In a gripper's finger guide, two roller cages can creep outwards. Something must close the outer ends of their tracks while the finger's slide keeps passing between them. Measure from the middle of the slide, at roller height.
- Two rails end flush here, 10 to 23 mm to each side, from 5 below to 6 above. Each has an M3 thread 17 mm out, at roller height.
- The cages are centred 9.5 mm out and are about 8 mm across.
- The slide is 18 wide and 11 high, centred on the datum, and runs out past the rails.
- A cover leaves 50 mm of width, 10 mm above the datum, 4 mm below it and 5 mm in front of the rails, screw heads included.
- Loads are only the push of a creeping cage.
- It must come off to change the rollers. Oil mist; 2,400 a year.

The load is small and everything to be covered lies in one plane, so a flat plate does it: 1.5 mm stainless 304, laser cut and tumbled, with no bends and no coating to wear off.

Two separate tabs would each hang on one screw and could turn away from the track. I join them with a bridge over the slide, so two M3 screws hold one plate that can't turn. The plate is 45 mm wide.

The opening is 19 mm wide and reaches 6 mm above roller height, which leaves the slide 0.5 mm at each side and above. The legs therefore start 9.5 mm out and cover the outer half of each cage, enough to stop it. The bridge is 3.5 mm high and ends 9.5 mm up, under the cover's limit. Low button heads keep the whole stack to about 3.2 mm of the 5 mm.

The part in CadQuery (millimetres):

```python
"""Roller stop. Closes the outer ends of two rails' raceways; the slide passes under its bridge.
Drawn lying flat: Y is up, and Z points outwards from the rails' ends."""

import cadquery as cq

GUIDE_Z = 41
ROLLER_Z = 48
CLEARANCE = {3: 3.4, 4: 4.5, 5: 5.5, 6: 6.6}
WINDOW_W = 19
CHANNEL_H = 13
RAIL_H = 11
RAIL_Z = GUIDE_Z + CHANNEL_H - RAIL_H
RACE_AT = ROLLER_Z - RAIL_Z
STOP_W, STOP_FROM, STOP_TO, STOP_T, STOP_R = 45, -4, 9.5, 1.5, 1  # heights from the roller line
STOP_SCREW = 3
STOP_SCREW_Y = 17
SIDES = (1, -1)

half = [(WINDOW_W / 2, RAIL_H - RACE_AT), (WINDOW_W / 2, STOP_FROM), (STOP_W / 2, STOP_FROM), (STOP_W / 2, STOP_TO)]

stop = (
    cq.Workplane("XY")
    .polyline(half + [(-x, y) for x, y in half[::-1]])
    .close()
    .extrude(STOP_T)
    .edges("|Z")
    .fillet(STOP_R)
    .faces(">Z")
    .workplane(origin=(0, 0, 0))
    .pushPoints([(j * STOP_SCREW_Y, 0) for j in SIDES])
    .hole(CLEARANCE[STOP_SCREW])
)

result = stop
```
